In a bellows-sealed hand valve this ring closes the barrel's outer end and stops both stem and knob. Datum: the barrel's end face; plus is outwards.
- Barrel, 316L: 12.8 mm outside, 10.5 mm bore.
- Bellows, 316L, inside the barrel: flat end 9.4 x 6.3 mm, 0.2 mm thick, meeting the ring at -1.9.
- Stem: 5 mm pin, guided here; its 5.8 mm shoulder, at -4.5 when shut, must stop after 1.6 mm.
- Spring round the pin: 7.4 mm outside, inner end at +0.8, 19 N. Its 10 mm washer lies at +8.7 and may move 1 mm inwards.
- Knob: 13.2 mm bore, floor at +10.5. Two 2.8 mm pegs, a quarter-turn apart, reach in to 5 mm radius, centred at +3.2. They need 1 mm of travel inwards and must stop after 1.9 mm outwards, with up to 1.6 kN.
- Gas at 69 bar outside the bellows; both joints gas-tight.
- 400 a year.

All joints are welds, so the ring is turned from 316L like its neighbours.

A 6.2 mm spigot centres the bellows, and its end at -2.9 is the stem's stop. Behind the bellows a groove leaves a lip 0.4 mm thick, thin enough to melt evenly with the bellows' edge. A 10.46 mm pilot centres the ring in the barrel, and a 0.8 mm flange is welded to its end.

The 5.2 mm bore guides the pin over 3.7 mm. A 7.8 mm cup holds the spring.

For the pegs I cut a groove 5.7 mm wide: 2.8 mm of peg, 1.9 outwards and 1 inwards. Its floor is 9.4 mm across, so the pegs overlap the rim by 1.4 mm. The wall left to the spring's cup is 0.8 mm, and 1.6 kN pulls on it with 1,600/(π x 8.6 x 0.8) = 74 MPa on average. But the pegs are a quarter-turn apart, so they pull 4.03 mm off the axis and bend the wall too: its section modulus is 42.9 mm³, which adds 1,600 x 4.03/42.9 = 150 MPa and makes 224 MPa at the edge. Annealed 316L can yield from 170 MPa and might bend at the stop, so I chose cold-drawn 316L bar with a yield strength of at least 350 MPa, 1.56 times that stress. Too much welding heat would soften it again, so the seam to the barrel, about 1 mm from this wall, is welded by laser. The rim is 1.2 mm thick, so a 1.4 mm collar round the washer stiffens it. The ring ends at +9.1, clear of the knob.

The part in build123d (millimetres):

```python
"""Bellows ring: z runs outwards from the face that meets the bellows, 1.9 mm inside the barrel's end.

KNOB_AT and the places worked out from it count from the valve body's back face, 44.4 mm inwards of the barrel's end.
Turned from cold-drawn 316L bar with a yield strength of at least 350 MPa, for the pull of the knob's set screws.
"""

from build123d import *

CHAMBER_D = 10.5
PILOT_H = 0.4
PILOT_PLAY = 0.04
THREAD_D = 14.29
NOSE_D = 12.8
STROKE = 1.6
THRUST_LAND = 1.3
BELLOWS_D = 9.4
LIP_T, LIP_GROOVE_D, LIP_GROOVE_W = 0.4, 8.2, 1.1  # on stem and ring, for the edge welds of the bellows' end flanges
SPIGOT_D, SPIGOT_H = 6.2, 1  # on stem and ring, centre the bellows by its bore
RING_BORE, RING_CUP_D, RING_FLANGE_T = 5.2, 7.8, 0.8
STOP_GROOVE_D, STOP_RIM_T = 9.4, 1.2  # the knob's set screws run in the ring's groove
COLLAR_BORE, COLLAR_H = 10.6, 1.4  # backs the groove's rim, round the spring's washer
SEAT_WASHER_T = 0.5
CLIP_T = 0.7
PAD_T = 1.2
PAD_SEAT_AT = 19.3
SET_DOG_D = 2.8
OPEN_SPARE, SHUT_SPARE = 0.3, 1  # the knob's free travel past each end of the stroke
KNOB_AT = 37.5
THRUST_AT = KNOB_AT + PAD_SEAT_AT - PAD_T
CLIP_AT = THRUST_AT - THRUST_LAND - CLIP_T
SEAT_WASHER_AT = CLIP_AT - SEAT_WASHER_T
COLLAR_AT = SEAT_WASHER_AT - SHUT_SPARE
RING_END, STOP_AT = COLLAR_AT + COLLAR_H, COLLAR_AT - STOP_RIM_T
SET_AT = STOP_AT - OPEN_SPARE - STROKE - SET_DOG_D / 2
SPRING_AT = SET_AT - SET_DOG_D / 2 - SHUT_SPARE  # and the start of the ring's groove
BONNET_END = SPRING_AT - RING_FLANGE_T
RING_AT = BONNET_END - PILOT_H - LIP_GROOVE_W - LIP_T
RING_LEN = RING_END - RING_AT
RING_FLOOR = SPRING_AT - RING_AT
RING_FLANGE = BONNET_END - RING_AT
RING_BACK = [(SPIGOT_D, -SPIGOT_H), (SPIGOT_D, 0), (BELLOWS_D, 0), (BELLOWS_D, RING_FLANGE - PILOT_H),
             (CHAMBER_D - PILOT_PLAY, RING_FLANGE - PILOT_H), (CHAMBER_D - PILOT_PLAY, RING_FLANGE), (NOSE_D, RING_FLANGE)]


def sleeve(outside, bore, length):
    with BuildPart() as part:
        with BuildSketch():
            Circle(outside / 2)
            Circle(bore / 2, mode=Mode.SUBTRACT)
        extrude(amount=length)
    return part.part


def turned(*outline):
    """The solid that a closed outline of points (diameter, z) sweeps round the z axis."""
    with BuildPart() as part:
        with BuildSketch(Plane.XZ):
            Polygon(*[(d / 2, z) for d, z in outline], align=None)
        revolve(axis=Axis.Z)
    return part.part


with BuildPart() as ring:
    add(turned((0, -SPIGOT_H), *RING_BACK, (NOSE_D, RING_LEN), (0, RING_LEN)))
    with Locations((0, 0, LIP_T)):
        add(sleeve(THREAD_D, LIP_GROOVE_D, LIP_GROOVE_W), mode=Mode.SUBTRACT)
    with Locations((0, 0, RING_FLOOR)):
        add(sleeve(THREAD_D, STOP_GROOVE_D, STOP_AT - SPRING_AT), mode=Mode.SUBTRACT)
    with Locations((0, 0, RING_LEN)):  # seats the spring and guides the stem
        CounterBoreHole(RING_BORE / 2, RING_CUP_D / 2, RING_LEN - RING_FLOOR)
        Hole(COLLAR_BORE / 2, COLLAR_H)

result = ring.part
```
